In a servo motor's end bracket, a 40 mm ball bearing with a 17 mm bore has to be held against its shoulder by the outer ring alone; the shaft can pull it out of its seat with 100 N, and any movement would disturb an encoder behind it. The ring stands 0.25 mm out of the bracket's boss, which has three M3 threads on radius 25.5, evenly spaced. The shaft turning inside is 22 mm thick, and there is room for 70 mm across and for 8 mm along the axis, screw heads included. Volume: 20,000 a year.

A flat ring does this, stamped from 3 mm S355 and zinc plated. The screw holes are pierced first, then bore and outside come in one stroke.

The bore is 34 mm, so the plate overlaps the 40 mm bearing by 3 mm all round and touches only its outer ring. It clears the turning shaft by 6 mm.

Because the bearing stands proud, the screws pull the plate on to it and never on to the boss. At 0.6 N m each M3 screw clamps with roughly 0.6 / (0.2 x 0.003) = 1000 N, against a pull of 100 N. The plate spans only about 6 mm from screw circle to bearing, and 3 mm of steel is stiff over that.

An outside of 62 mm leaves 3.8 mm of metal beyond the 3.4 mm holes. With M3 heads the stack is 6 mm high.

CAD program (FreeCAD, mm):

```python
"""Bearing retainer."""

import math
import FreeCAD as App
import Part
from FreeCAD import Vector

RETAINER_D, RETAINER_T, RETAINER_SCREW_R = (34, 62), 3, 25.5


def polar(r, degrees):
    return r * math.cos(math.radians(degrees)), r * math.sin(math.radians(degrees))


def around(r, count, start=0):
    return [polar(r, start + 360 * k / count) for k in range(count)]


RETAINER_SCREWS = around(RETAINER_SCREW_R, 3, 30)

retainer = Part.makeCylinder(RETAINER_D[1] / 2, RETAINER_T)
bore = Part.makeCylinder(RETAINER_D[0] / 2, RETAINER_T)
screws = [Part.makeCylinder(3.4 / 2, RETAINER_T, Vector(x, y, 0)) for x, y in RETAINER_SCREWS]

result = retainer.cut([bore] + screws)
Part.show(result)
```
